Cooling water has to reach the very end of a spot welding electrode and come back around the outside of this part. Depths are measured down from the lower face of the copper block that holds the electrode.

In the block, a 5.1 mm seat goes 9 mm up and ends on the shoulder of a 4.5 mm inlet hole. Below the face the bore is at least 10.2 mm wide down to 71 mm. From there the replaceable tip has a 7 mm bore that ends at 122 mm.

Flow is about 4 l/min at 3 bar. The tip is unscrewed often, and this part must stay behind in the block. 72 a year.

The narrow place is the tip's 7 mm bore, which has to hold both the way in and the way back. A tube 5 mm outside with a 0.3 mm wall gives 15 mm² inside and 19 mm² around it, so neither direction throttles the other. At 4 l/min the water runs in at about 4.4 m/s. A 6 mm tube would leave only 10 mm² for the return.

Length is 126 mm: 9 mm in the seat, against its shoulder, and 117 mm below the face. That ends 5 mm short of the bore's bottom, so the water can turn right behind the weld.

I choose copper because it solders easily into the copper block and doesn't corrode against it. It then stays put when the tip comes off. The part is a plain sawn length of drawn tube.

CAD program (FreeCAD, mm):

```python
"""Water tube. z = 0 is its upper end, on the seat's shoulder, and z runs down; the block's lower face lies at z = 9."""

import FreeCAD as App
import Part
from FreeCAD import Vector

WATER_TUBE = (5, 0.3, 126)


def pipe(d, wall, length):
    rod = Part.makeCylinder(d / 2, length)
    bore = Part.makeCylinder(d / 2 - wall, length)
    return rod.cut(bore)


result = pipe(*WATER_TUBE)
Part.show(result)
```
